- Carries one end of a removable tray in a robot's base. The tray holds 3 kg, which may all lie at this end.
- Steel frame, 4 mm thick, with an M4 thread.
- The tray's end wall stands 28 to 32 mm from the frame's face and has a 24 mm hole in line with the thread.
- It is put in and taken out from inside the tray, with an M4 x 8 button-head screw and a hexagon key. Nothing may stick out into the tray.
- The tray is lifted out at each service, so this part comes out and goes back many times.
- 1,000 a year, visible from above.

The part has to bridge 28 mm and still be held by an 8 mm screw. So it is a deep cup: a 3 mm floor sits on the frame, and the screw passes through it and the 4 mm frame with 1 mm to spare.

It is 30.5 mm long. That takes it 2.5 mm into the tray's wall and leaves its end 1.5 mm below the inside face. The outside is 23.7 mm, a loose fit in the 24 mm hole, so it slides through by hand.

A 10 mm bore gives the 7.6 mm screw head and its key a straight way down to the floor. The first 10 mm open out to 20 mm.

At 30 N strength is no question. I choose acetal because it slides well, doesn't scratch the tray and turns cleanly. At 1,000 a year it is cut from rod, with flat-bottomed drills for the two steps.

The part in CadQuery (millimetres):

```python
"""Pocket bush."""

import cadquery as cq

POCKET_HOLE_D = 24
POCKET_BUSH = (POCKET_HOLE_D - 0.3, 30.5, 3)  # diameter, length, floor
POCKET_BUSH_BORES = ((20, 10), (10, POCKET_BUSH[1] - POCKET_BUSH[2]))

d, length, floor = POCKET_BUSH
bush = cq.Workplane("XY").circle(d / 2).extrude(length)
for bore, depth in POCKET_BUSH_BORES:
    bush = bush.faces(">Z").workplane(origin=(0, 0, length)).hole(bore, depth)
bush = bush.faces(">Z").workplane(origin=(0, 0, length)).hole(4.5)

result = bush
```
